- Houses the springs that balance a robot's shoulder, and swings between two column cheeks 310 mm apart.
- Datum: the swing axis, x = 0, with x forward along the rod.
- Swing bearings: 47 mm outside, outer ring 18 mm wide, inner ring 22 mm, one on each side, close to the cheeks.
- Three nested springs push forward on the front wall: outsides 248, 192 and 146 mm, wires 25, 20 and 16 mm. Their ends stand at x = 358, 352 and 346 and must stay centred.
- A 250 mm piston travels inside, back to x = -164.
- A rod guide tube of 56 mm, with a collar 62 mm wide and 12 mm long, ends at x = 440.
- Load: 29.5 kN along x, repeated with every deep reach.
- Cleanroom: the inside must breathe through M8 filters. The springs go in from the rear.
- Yearly need: 200.

A closed shell with bosses, spring seats and a long nose is a natural casting. Ductile iron in sand suits 200 a year and bears the repeated pull.

The section is a rounded hexagon, 288 mm wide, with 9 mm walls. Over about 8,500 mm² the springs pull only 3.5 MPa; I estimate 50 MPa where the swing bearings load the shell, still to be tested. A band 76 mm wide stiffens the shell at the swing axis and is cored to keep its wall thin. The bearing bosses end 127 mm from the middle, 2 mm clear of the piston.

Steps of 196, 150 and 112 mm diameter on the front wall centre the springs with 1 mm a side. The conical nose gives the guide tube about 60 mm of grip, behind a 12 mm recess for its collar.

The rear is open at x = -168 and machined for a lid with six M6 screws. Four M8 threads in the front wall take the filters.

CAD program (CadQuery, mm):

```python
"""Barrel."""

import cadquery as cq

STOCK = 3  # on the machined faces of castings
RING_FIT = 0.02
LEAD = 0.5  # lead-in chamfer


def corners(a, b):
    return [(i * a / 2, j * b / 2) for i, j in ((1, 1), (-1, 1), (-1, -1), (1, -1))]


CHEEK_GAP = 310
GE30 = (30, 47, 18)
GE30_INNER = 22
GE30_DEEP = (GE30[2] + GE30_INNER) / 2  # its wider inner ring lies flush with the barrel
BARREL_BACK, BARREL_FRONT, BARREL_NOSE = -168, 368, 440
BARREL_HALF, BARREL_SHOULDER, BARREL_RIDGE, BARREL_ROUND, BARREL_WALL = 144, 92, 172, 64, 9
BAND_W, BAND_H = 76, 8
BARREL_SPOTS = [(0, 148), (0, -148), *corners(256, 158)]
BARREL_VENTS = corners(200, 180)  # each has a filter
GUIDE_D = 56
GUIDE_GRIP = 72
GUIDE_COLLAR = (62, 12)
SPRINGS = {"Outer": (25, 248, 6.6, 517), "Middle": (20, 192, 8.6, 505), "Inner": (16, 146, 10.5, 491)}  # wire, outside, coils, free length
SPRING_SEAT = BARREL_FRONT - 10
SPRING_STEP = 6  # each spring is centred at both ends by the step that the next one stands on
SPRING_LIFT = {which: k * SPRING_STEP for k, which in enumerate(SPRINGS)}
SPRING_STEPS = [(outside / 2 - wire - 1, SPRING_LIFT[which] + z) for which, (wire, outside, _, _) in SPRINGS.items() for z in (0, SPRING_STEP)]  # radius, height

BAND_Y, GUIDE_X = CHEEK_GAP / 2 - 2, BARREL_NOSE - GUIDE_GRIP
BOSS_BACK = BAND_Y - 26  # inner face of the trunnion bosses


def across(x):
    """A workplane across the barrel at x."""
    return cq.Workplane("YZ", origin=(x, 0, 0))


def turn(points):
    """Revolves an outline of (radius, x) about the barrel's axis."""
    return cq.Workplane("XY").polyline([(x, r) for r, x in points]).close().revolve(360, (0, 0, 0), (1, 0, 0))


def barrel_outline(more=0.0):
    half, ridge = BARREL_HALF + more, BARREL_RIDGE + more * 1.15
    shoulder = BARREL_SHOULDER + more * 0.6
    points = [(half, shoulder), (0, ridge), (-half, shoulder), (-half, -shoulder), (0, -ridge), (half, -shoulder)]
    return cq.Sketch().polygon([*points, points[0]]).vertices().fillet(BARREL_ROUND + more)


rear = BARREL_BACK - STOCK

# cores the band to the wall's thickness
groove = (
    across(-BAND_W / 2)
    .placeSketch(barrel_outline(BAND_H - BARREL_WALL))
    .extrude(BAND_W)
    .faces("|X")
    .edges()
    .chamfer(BARREL_WALL)
)

trunnion_boss = cq.Workplane("XZ").workplane(offset=BOSS_BACK).circle(76 / 2).extrude(20)
spring_seats = turn([
    (22, SPRING_SEAT + 1),
    (SPRING_STEPS[0][0], SPRING_SEAT + 1),
    *((r, SPRING_SEAT - z) for r, z in SPRING_STEPS[1:]),
    (22, SPRING_SEAT - SPRING_STEPS[-1][1]),
])
room = (
    across(rear - 1)
    .placeSketch(barrel_outline(-BARREL_WALL))
    .extrude(SPRING_SEAT - rear + 1)
    .union(groove)
    .cut(across(rear - 2).pushPoints(BARREL_SPOTS).circle(20 / 2).extrude(26))
    .cut(trunnion_boss)
    .cut(trunnion_boss.mirror("XZ"))
    .cut(spring_seats)
)

boss, top = SPRING_STEPS[-1]
nose_core = turn([
    (0, SPRING_SEAT - top - 1),
    (boss - 12, SPRING_SEAT - top - 1),
    (boss - 16, GUIDE_X - 5),
    (GUIDE_D / 2 - STOCK, GUIDE_X - 1),
    (GUIDE_D / 2 - STOCK, BARREL_NOSE + 9),
    (0, BARREL_NOSE + 9),
])
casting = (
    across(rear)
    .placeSketch(barrel_outline())
    .extrude(BARREL_FRONT - rear)
    .faces(">X")
    .edges()
    .fillet(10)
    .union(across(-BAND_W / 2).placeSketch(barrel_outline(BAND_H)).extrude(BAND_W))
    .union(cq.Workplane("XZ", origin=(0, BAND_Y + STOCK, 0)).circle(72 / 2).extrude(2 * (BAND_Y + STOCK)))
    .union(turn([(0, BARREL_FRONT - 2), (128, BARREL_FRONT - 2), (44, BARREL_NOSE + STOCK), (0, BARREL_NOSE + STOCK)]))
    .cut(room)
    .cut(nose_core)
)

# nose face, guide seat and collar seat
collar_r = (GUIDE_COLLAR[0] + 0.5) / 2
nose = turn([
    (0, GUIDE_X - 6),
    (GUIDE_D / 2, GUIDE_X - 6),
    (GUIDE_D / 2, BARREL_NOSE - GUIDE_COLLAR[1]),
    (collar_r, BARREL_NOSE - GUIDE_COLLAR[1]),
    (collar_r, BARREL_NOSE - LEAD),
    (collar_r + LEAD, BARREL_NOSE),
    (110 / 2, BARREL_NOSE),
    (110 / 2, BARREL_NOSE + STOCK + 1),
    (0, BARREL_NOSE + STOCK + 1),
])

# face, bearing seat and relief of a trunnion boss
seat_r, seat_y = (GE30[1] - RING_FIT) / 2, BAND_Y - GE30_DEEP
trunnion = (
    cq.Workplane("XY")
    .polyline([
        (0, seat_y - 3),
        (42 / 2, seat_y - 3),
        (42 / 2, seat_y),
        (seat_r, seat_y),
        (seat_r, BAND_Y - LEAD),
        (seat_r + LEAD, BAND_Y),
        (84 / 2, BAND_Y),
        (84 / 2, BAND_Y + STOCK + 1),
        (0, BAND_Y + STOCK + 1),
    ])
    .close()
    .revolve(360, (0, 0, 0), (0, 1, 0))
)

barrel = (
    casting
    # rear face
    .cut(across(BARREL_BACK).rect(2 * BARREL_HALF + 4, 2 * BARREL_RIDGE + 4).extrude(-STOCK - 1))
    # lid screws: M6, drilled deeper than the thread
    .cut(across(BARREL_BACK).pushPoints(BARREL_SPOTS).circle(6 / 2).extrude(12))
    .cut(across(BARREL_BACK).pushPoints(BARREL_SPOTS).circle(5 / 2).extrude(12 + 2.5))
    # vents
    .cut(across(BARREL_FRONT + 1).pushPoints(BARREL_VENTS).circle(8 / 2).extrude(-(BARREL_FRONT - SPRING_SEAT + 3)))
    .cut(nose)
    .cut(trunnion)
    .cut(trunnion.mirror("XZ"))
)

result = barrel
```
